A front wheel on our classroom car turns on two ball bearings, and this axle ties the wheel to them. All distances start at the inner bearing's inboard face and run outboard.

The bearings are 5 × 10 × 4 mm with a 2.5 mm spacer between, so the stack ends at 10.5 mm. Their inner rings are 7 mm outside. A hub piece follows, with a 5 mm bore 12.2 mm deep. Two opposed M3 screws in it meet the axle at 16.5 mm and must stop the wheel from pulling off.

The axle goes in from inboard and has to be held from there by a key. The recess is 10.4 mm across and 4 mm deep, but two screw tips reach to 4.55 mm from the axis, centred 2 mm inboard.

Cornering puts 15 N down and 15 N sideways on a 65 mm tyre centred at 28.5 mm. We need 4,000 a year.

The bearing bore sets the shank at 4.98 mm. The tyre's forces bend it at the outer bearing with 15 × (20 + 32.5) = 790 N mm, or 65 MPa. Stainless 303 carries that, turns freely and doesn't rust.

The shank is 22 mm long, so 11.5 mm stands in the hub and 0.7 mm stays free at the bottom of its bore. A groove at 16.5 mm, 3.2 mm wide with a 3.6 mm floor, takes the M3 screw tips and holds the wheel by shape. Even if the groove carried the whole moment there, it would see about 150 MPa.

A shoulder 6.5 mm across and 0.4 mm high bears on the inner ring only. The head behind it is 8 mm across, which passes the screw tips with 0.55 mm to spare. With its shoulder it takes 3.2 of the 4 mm depth. A broached 3 mm hexagon, 2 mm deep, holds the axle while the hub goes on.

The model, in FreeCAD:

```python
"""Stub axle. Origin on the shoulder that bears on the inner bearing. The coupling's screws stand in the groove, so the wheel can't pull off."""

import math

import FreeCAD as App
import Part
from FreeCAD import Vector

FRONT_TRACK = 163
KINGPIN_Y = 51
DRILL_POINT = 0.3
EDGE = 0.3
COUPLING_L = 18
SET_SCREW_Z = 6
BEARING_BORE = 5
BEARING_W = 4
BEARING_GAP = 2.5
AXLE_HEAD_D, AXLE_HEAD_T, AXLE_KEY, AXLE_KEY_DEPTH = 8, 2.8, 3, 2
COLLAR_D, COLLAR_T, AXLE_L, AXLE_PLAY = 6.5, 0.4, 22, 0.02
AXLE_GROOVE_D = 3.6
AXLE_GROOVE_W = 3.2
BARREL_OUT = FRONT_TRACK / 2 - COUPLING_L - KINGPIN_Y
INNER_BEARING = BARREL_OUT - 2 * BEARING_W - BEARING_GAP
AXLE_GROOVE_Z = BARREL_OUT - INNER_BEARING + SET_SCREW_Z


def lathe_section(*points):
    """A closed (radius, z) outline, to be revolved about z."""
    outline = [Vector(x, 0, z) for x, z in points]
    return Part.Face(Part.makePolygon(outline + outline[:1]))


def revolve(section):
    return section.revolve(Vector(0, 0, 0), Vector(0, 0, 1), 360)


def hexagon(across_flats, z):
    corner = across_flats / 2 / math.cos(math.pi / 6)
    points = [Vector(corner * math.cos(i * math.pi / 3), corner * math.sin(i * math.pi / 3), z) for i in range(6)]
    return Part.Face(Part.makePolygon(points + points[:1]))


def key_socket(shape, across_flats, depth, z, inward):
    """A broached hexagon socket in the face at z; its pilot goes deeper, for the chips."""
    shape = shape.cut(hexagon(across_flats, z).extrude(Vector(0, 0, inward * depth)))
    r, floor = across_flats / 2 - 0.01, z + inward * (depth + EDGE)
    pilot = revolve(lathe_section((0, z), (r, z), (r, floor), (0, floor + inward * DRILL_POINT * across_flats)))
    return shape.cut(pilot)


r, head, top = (BEARING_BORE - AXLE_PLAY) / 2, AXLE_HEAD_D / 2, -COLLAR_T - AXLE_HEAD_T
axle = revolve(lathe_section((0, top), (head - EDGE, top), (head, top + EDGE), (head, -COLLAR_T), (COLLAR_D / 2, -COLLAR_T), (COLLAR_D / 2, 0),
                             (r, 0), (r, AXLE_L - EDGE), (r - EDGE, AXLE_L), (0, AXLE_L)))
groove_r = AXLE_GROOVE_D / 2
low, high = AXLE_GROOVE_Z - AXLE_GROOVE_W / 2, AXLE_GROOVE_Z + AXLE_GROOVE_W / 2
axle = axle.cut(revolve(lathe_section((groove_r, low), (groove_r + r, low), (groove_r + r, high), (groove_r, high))))
axle = key_socket(axle, AXLE_KEY, AXLE_KEY_DEPTH, top, 1)

result = axle.removeSplitter()
Part.show(result)
```
